A belt, a small rail and a rolling flat cable run along one face of a robot's arm, right above open sample wells. Belt dust and grease must not fly out sideways or upward; a tray already catches what drops.

The arm is a 6 mm plate on edge. Take the face with the rail as x = 0, the plate's top edge as z = 0, and the front of the column as y = 0. The arm runs on to y = 199. M3 threads go down into its top edge at x −3, y 54, 114 and 174.

The moving parts reach out to x 29 and up to z −2. The rail's block reaches down to z −69. Below z −76 a plug travels past that sticks out to x 34, so stay above it. Technicians must be able to take the part off from above. Solvent vapour; 30 needed each year.

Two sides need closing, the top and the outer face, so this is an angle with one bend. I cut it by laser from 1 mm 5052, bend it at 1.5 mm inside radius and powder-coat it. It carries only itself, so 1 mm is enough and adds little to the moving arm.

The top leg is 39 mm wide. It lies on the arm's edge and is held by three M3 screws from above, so it lifts off without disturbing the drive.

The outer leg's inner face is at x 30, 1 mm outside the moving parts. Its lower edge is at z −73. That is below the rail's block, so nothing flies straight out, and still 3 mm above the passing plug.

It is 197 mm long: flush with the arm's end and 2 mm short of the column.

The part in CadQuery (millimetres):

```python
"""Arm cover.

The axes point as in the brief, but the brief's zero point lies at x 1, y 54, z 331 here.
"""

import cadquery as cq


def pair(middle, apart):
    return (middle - apart / 2, middle + apart / 2)


CLEAR = {2: 2.4, 2.5: 2.9, 3: 3.4, 4: 4.5, 5: 5.5}  # ISO 273 medium
BLOCKS = {15: (16, 4, 32, 42.1, 26.7, 20, 25, 4), 12: (13, 3, 27, 34.7, 21.7, 15, 20, 3.5), 9: (10, 2, 20, 28.9, 18.9, 10, 15, 3)}
MAST_X = (-28, -16)
MAST_GROOVE = 2
Z_RAIL_X = MAST_X[1] - MAST_GROOVE
LIFT_Z = 296
ARM_T = 6
ARM_X = (Z_RAIL_X + BLOCKS[12][0], Z_RAIL_X + BLOCKS[12][0] + ARM_T)
ARM_Z, ARM_Y = pair(LIFT_Z, 70), (14, 253)
GUARD_T, GUARD_Y, GUARD_SCREW_Y = 1, (56, ARM_Y[1]), (108, 168, 228)
ARM_COVER_X, ARM_COVER_Z = (ARM_X[0] - 2, 32), (258, ARM_Z[1] + GUARD_T)
ARM_COVER_SCREWS = [(sum(ARM_X) / 2, y) for y in GUARD_SCREW_Y]
BEND_R = 1.5

(x0, x1), (z0, z1) = ARM_COVER_X, ARM_COVER_Z
cover = (
    cq.Workplane("XZ", origin=(0, GUARD_Y[1], 0))
    .moveTo(x1, z0)
    .lineTo(x1, z1 - GUARD_T - BEND_R)
    .tangentArcPoint((x1 - GUARD_T - BEND_R, z1), relative=False)
    .lineTo(x0, z1)
    .lineTo(x0, z1 - GUARD_T)
    .lineTo(x1 - GUARD_T - BEND_R, z1 - GUARD_T)
    .tangentArcPoint((x1 - GUARD_T, z1 - GUARD_T - BEND_R), relative=False)
    .lineTo(x1 - GUARD_T, z0)
    .close()
    .extrude(GUARD_Y[1] - GUARD_Y[0])
    .faces(">Z")
    .workplane(origin=(0, 0, 0))
    .pushPoints(ARM_COVER_SCREWS)
    .hole(CLEAR[3], GUARD_T)
)

result = cover
```
